In a 220 V servo motor, coils of enamelled wire are wound straight into the slots of a steel stack. Each slot needs insulation between wire and steel.

- Slot section, from the motor's axis, centred on x: corners at (23, ±1.4), (23.96, ±1.4), (24.35, ±3.42), (32.56, ±5.62) and (34.06, 0). Corner radii are 0.6, and 0.25 at the mouth.
- The stack is 44.8 long.
- At each end, an insulator's saddle lies 2.9 above the steel and holds the lining's end in place.
- A winding needle 1.8 wide travels through the mouth and must not touch.
- Nothing may reach inside radius 23, where the rotor turns.
- The winding runs at about 126 °C and is varnished.
- 240,000 a year.

The lining takes room from the copper, so it has to be thin, tough and in one piece. PET film of 0.25 does this. It is cut flat on a steel-rule die and creased hot to the slot's outline, which suits a shape with one constant section.

It follows the walls round to the mouth and lines that too, since the wire passes there during winding. The 2.8 mouth keeps 2.3 free, which gives the needle 0.25 on each side. The edges stop at 23.1, just short of the bore.

At 50.4 long, the film stands 2.8 out of the stack at each end. That lengthens the path from wire to steel round the end, and leaves 0.1 under the insulators' saddles. Varnish fixes it later.

PET is at home up to about 130 °C, so at 126 °C there is little margin.

The model, in CadQuery:

```python
"""Slot liner."""

from math import cos, radians, sin, sqrt
import cadquery as cq

STATOR_SHEET, STATOR_COUNT = 0.35, 128  # thin, since the stator's flux turns at 250 Hz
STATOR_L = STATOR_SHEET * STATOR_COUNT
SLOTS = 12
TOOTH_W = 6
TOOTH_NECK = 24.4
YOKE_R = 32.9
TIP_R = 24
FILM, SLOT_FILLET, TIP_FILLET = 0.25, 0.6, 0.25
LINER_LAP, LINER_TIP = 2.8, 23.1  # the liners stand out of the stack and line the slot's mouth: from wire to iron is 3.0 at the ends and 2.8 at the mouth
LANE = 2.3  # stays free between two coils and through the lined mouth, for a winding needle 1.8 wide
SLOT_MOUTH = LANE + 2 * FILM


def beside_slot(u, v):
    """A point of the tooth below the slot that lies on +x, given along that tooth and across it."""
    a = radians(-180 / SLOTS)
    return u * cos(a) - v * sin(a), u * sin(a) + v * cos(a)


def slot_corners(start):
    """The corners of that slot, from one side of its mouth at x = start round to the other."""
    side = [(start, -SLOT_MOUTH / 2), (sqrt(TIP_R**2 - SLOT_MOUTH**2 / 4), -SLOT_MOUTH / 2), beside_slot(TOOTH_NECK, TOOTH_W / 2), beside_slot(YOKE_R, TOOTH_W / 2)]
    return [*side, (YOKE_R / cos(radians(180 / SLOTS)), 0), *[(x, -y) for x, y in side[::-1]]]


def slot_outline(start):
    """The closed outline of that slot, rounded at the tooth tips and inside the slot."""
    outline = cq.Wire.makePolygon([cq.Vector(x, y, 0) for x, y in slot_corners(start)], close=True)
    outline = outline.fillet2D(SLOT_FILLET, [v for v in outline.Vertices() if v.X > TIP_R])
    return outline.fillet2D(TIP_FILLET, [v for v in outline.Vertices() if start + 0.01 < v.X < TIP_R])


LINER_L = STATOR_L + 2 * LINER_LAP

# the room inside the film runs out through the mouth
room = (
    cq.Workplane("XY")
    .add(slot_outline(LINER_TIP - 2 * FILM))
    .toPending()
    .offset2D(-FILM)
    .extrude(LINER_L)
)

liner = (
    cq.Workplane("XY")
    .add(slot_outline(LINER_TIP))
    .toPending()
    .extrude(LINER_L)
    .cut(room)
)

result = liner
```
